The tail of a wall-climbing crawler is held down by a magnetic caster. This piece joins its magnets, wheels and swivel stem; 200 a year, in brine.

Datum: the hull under the wheel axle; x forward, y up, z across.
- Five neodymium blocks, 25 x 25 x 90 mm (±0.1), long side across, on an arc of 500 mm radius at 3.3° steps. The middle face is at y = 8.2. Neighbours twist and push each other, so each must stay put while the next goes in.
- Epoxy fills the room round the blocks, and a thin cover closes them from below, held by M4 screws in both ends at y = 32, z = ±30.
- Axle, 20 mm, at y = 50; wheels start at z = ±49.25.
- Stem foot at x = 30: 40 mm between flats, with a 1 mm bush flange on each. It rocks ±10° on a 12 mm pin along x at y = 80; at each end its coned underside comes to lie on the fork's floor, at y = 67.
- The stem lifts with 0.9 kN; welds push with 1.2 kN fore and aft.

One piece of 6061-T6 does all three jobs. Aluminium doesn't short the magnets' field, and a single block keeps pockets, axle and pin true to each other.

Each magnet has its own pocket, 25.4 mm wide and 25 mm deep, so a block can't turn while its neighbour is fitted. But the pockets are open below, and each neighbour can push a block out with about 0.7 kN. A brass screw jig must wind every block home and hold it there until the epoxy has set. Walls of 2 to 3.4 mm remain between the pockets' flanks, 0.8 mm less at the corners. The corners are drilled out for the blocks' square edges, and the mouths have a lead-in. The pockets follow the arc, so they are milled one at a time on an angle plate.

The axle's bore lies between magnets and fork, with 6 to 7 mm of metal below and above it. The fork is 42.4 mm wide: 40 for the foot, 2 for the flanges and 0.4 of play. Its thinner lug is 15.8 mm thick and 44 mm wide. With the pin 13 mm above the fork's floor, 1.2 kN bends it to only 9 MPa.

The pin's hole is reamed before the fork is opened, so both lugs line up.

The part in build123d (millimetres):

```python
"""Caster body. Carrier of the tail pack, and the caster's fork in one. The origin is the hull under the wheels' axle; x runs forward, y up, z across."""

from collections import namedtuple
from math import radians, tan
from build123d import *

CASTER_TRAIL = 30
END_PLAY = 0.2
PITCH = {3: 0.5, 4: 0.7, 5: 0.8, 6: 1, 8: 1.25, 10: 1.5, 12: 1.75, 16: 2}  # ISO coarse threads
CORE = {3: 2.5, 4: 3.3, 5: 4.2, 6: 5, 8: 6.8, 10: 8.5, 12: 10.2, 16: 14}
Pack = namedtuple("Pack", "side length gap arc step half deck")  # a block's side and length, and the middle one's height; the arc's radius and angle a block; the carrier's half length and top
TAIL_PACK = Pack(25, 90, 8.2, 500, 3.3, 81, 42)
MAGNETS = 5
POCKET_PLAY, POCKET_END, POCKET_R, POCKET_LEAD, PACK_WALL = 0.4, 2, 4.2, 0.5, 4  # PACK_WALL: how far the carrier stands beyond each end of a block
RELIEF_D, RELIEF_IN = 5, (1.9, 0.2)  # a hole drilled down each corner of a pocket, and how far its centre lies inside the block's corner; it clears a sharp corner by 0.5
SHELL_SCREW = 10
SHELL_SCREW_X = (-30, 30)
CASTER_D = 100
CASTER_AXLE_D = 20
CASTER_BOSS = 66
CASTER_CROWN = 93
CASTER_NECK = 44
CASTER_BODY_W = TAIL_PACK.length + 2 * PACK_WALL
ROCKER_Z = 80
ROCKER_PIN = 12
ROCKER_FLANGE = (20, 1)
STEM_FLATS = 40
FORK_FLOOR, FORK_REAR, FORK_FRONT, FORK_GAP = 67, -13, 67, STEM_FLATS + 2 * (ROCKER_FLANGE[1] + END_PLAY)  # rear and front: from the wheels' axle
RIGHT = (1, 0, 0)
AFT = (0, -1, 0)
UP = (0, 0, 1)


def at(x, y, z, way=UP, across=None):
    """A place whose z axis points along way."""
    return Location(Plane((x, y, z), across or (UP if abs(way[0]) > 0.99 else RIGHT), way))


def outline(corners, plane=Plane.XY):
    """A polygon; a third number rounds that corner."""
    with BuildSketch() as sketch:
        Polygon(*[c[:2] for c in corners], align=None)
        for x, y, r in (c for c in corners if len(c) > 2 and c[2]):
            fillet(sketch.vertices().sort_by_distance((x, y, 0))[0], r)
    face = sketch.face()
    return plane * (face if face.normal_at().Z > 0 else -face)


def holes(places, d, depth, lead=0.0):
    """Plain holes that run against each place's z axis; lead is a chamfer at the mouth."""
    with Locations(*places):
        Cylinder(d / 2, depth, align=(Align.CENTER, Align.CENTER, Align.MAX), mode=Mode.SUBTRACT)
        if lead:
            Cone(d / 2, d / 2 + lead, lead, align=(Align.CENTER, Align.CENTER, Align.MAX), mode=Mode.SUBTRACT)


def core_depth(depth, pitch):
    return round(depth + 2 * pitch, 1)


def tapped(places, size, depth, pitch=None):
    """Blind threads, with the tap drill's hole beyond them."""
    holes(places, size, depth)
    holes(places, size - pitch if pitch else CORE[size], core_depth(depth, pitch or PITCH[size]))


BLOCK_STEPS = [k - (MAGNETS - 1) / 2 for k in range(MAGNETS)]
pack_width = lambda pack: pack.length + 2 * PACK_WALL
pack_tilt = lambda pack: BLOCK_STEPS[-1] * pack.step  # of the outer blocks


def on_arc(pack, k):
    """The place on the pack's underside that lies k blocks ahead of its middle."""
    return Pos(0, pack.gap + pack.arc) * Rot(0, 0, k * pack.step) * Pos(0, -pack.arc)


def carrier_outline(pack, top):
    """A flat under each block, closed by the corners given, which run from front to rear."""
    corners = [(on_arc(pack, k) * Pos(pack.arc * tan(radians(pack.step / 2)), 0)).position for k in BLOCK_STEPS[:-1]]
    end = corners[-1].Y + (pack.half - corners[-1].X) * tan(radians(pack_tilt(pack)))
    return outline([(-pack.half, end, 2), *[(c.X, c.Y) for c in corners], (pack.half, end, 2), *top])


def pocket_outline(pack, k):
    """The mouth of a block's pocket; it faces the hull."""
    with BuildSketch() as sketch:
        RectangleRounded(pack.side + POCKET_PLAY, pack.length + 2 * POCKET_END, POCKET_R)
    return on_arc(pack, k) * at(0, 0, 0, AFT) * sketch.face()


def pocket_reliefs(pack, k):
    """The mouths of the holes that free a pocket's corners."""
    across, along = pack.side / 2 - RELIEF_IN[0], pack.length / 2 - RELIEF_IN[1]
    return [on_arc(pack, k) * at(x * across, 0, z * along, AFT) for x in (-1, 1) for z in (-1, 1)]


def pocket_room(pack, k):
    """What is cut away for a block: the pocket, its corner holes and the lead-in round its mouth."""
    mouth = pocket_outline(pack, k)
    with BuildPart() as room:
        extrude(mouth, -pack.side)
        extrude(Pos(mouth.normal_at() * -POCKET_LEAD) * mouth, POCKET_LEAD, taper=-45)
        with Locations(*pocket_reliefs(pack, k)):
            Cylinder(RELIEF_D / 2, pack.side, align=(Align.CENTER, Align.CENTER, Align.MAX))
    return room.part


def shell_screws(pack, out=0.0):
    return [at(way * (pack.half + out), pack.deck - SHELL_SCREW, z, (way, 0, 0)) for way in (-1, 1) for z in SHELL_SCREW_X]


def carrier(pack, deck, rib, rib_w):
    """A deck as wide as the pack and a narrower rib. A pocket for each block keeps it from shifting sideways and from turning while the next goes in; its mouth is open."""
    pockets = [pocket_room(pack, k) for k in BLOCK_STEPS]
    with BuildPart() as part:
        extrude(deck, pack_width(pack) / 2, both=True)
        extrude(rib, rib_w / 2, both=True)
        add(pockets, mode=Mode.SUBTRACT)
        tapped(shell_screws(pack), 4, 9)
    return part.part


def caster_outlines():
    half, deck = TAIL_PACK.half, TAIL_PACK.deck
    foot = 22  # how far the boss round the axle reaches on the deck
    rear = [(-foot, deck, 10), (-half, deck)]
    boss = [(half, deck), (foot, deck, 10), (-FORK_REAR, CASTER_BOSS, 8), (FORK_REAR, CASTER_BOSS, 8), *rear]
    neck = [(half, deck), (FORK_FRONT, deck, 10), (FORK_FRONT, CASTER_CROWN, 2), (FORK_REAR, CASTER_CROWN, 2), (FORK_REAR, CASTER_BOSS, 10), *rear]
    return [carrier_outline(TAIL_PACK, top) for top in (boss, neck)]


with BuildPart() as body:
    add(carrier(TAIL_PACK, *caster_outlines(), CASTER_NECK))
    holes([at(0, CASTER_D / 2, way * CASTER_BODY_W / 2, (0, 0, way)) for way in (-1, 1)], CASTER_AXLE_D, CASTER_BODY_W / 2, lead=0.5)
    with Locations((CASTER_TRAIL, FORK_FLOOR)):
        Box(FORK_GAP, CASTER_CROWN, CASTER_BODY_W, align=(Align.CENTER, Align.MIN, Align.CENTER), mode=Mode.SUBTRACT)
    holes([at(FORK_FRONT, ROCKER_Z, 0, RIGHT)], ROCKER_PIN, FORK_FRONT - FORK_REAR)

result = body.part
```
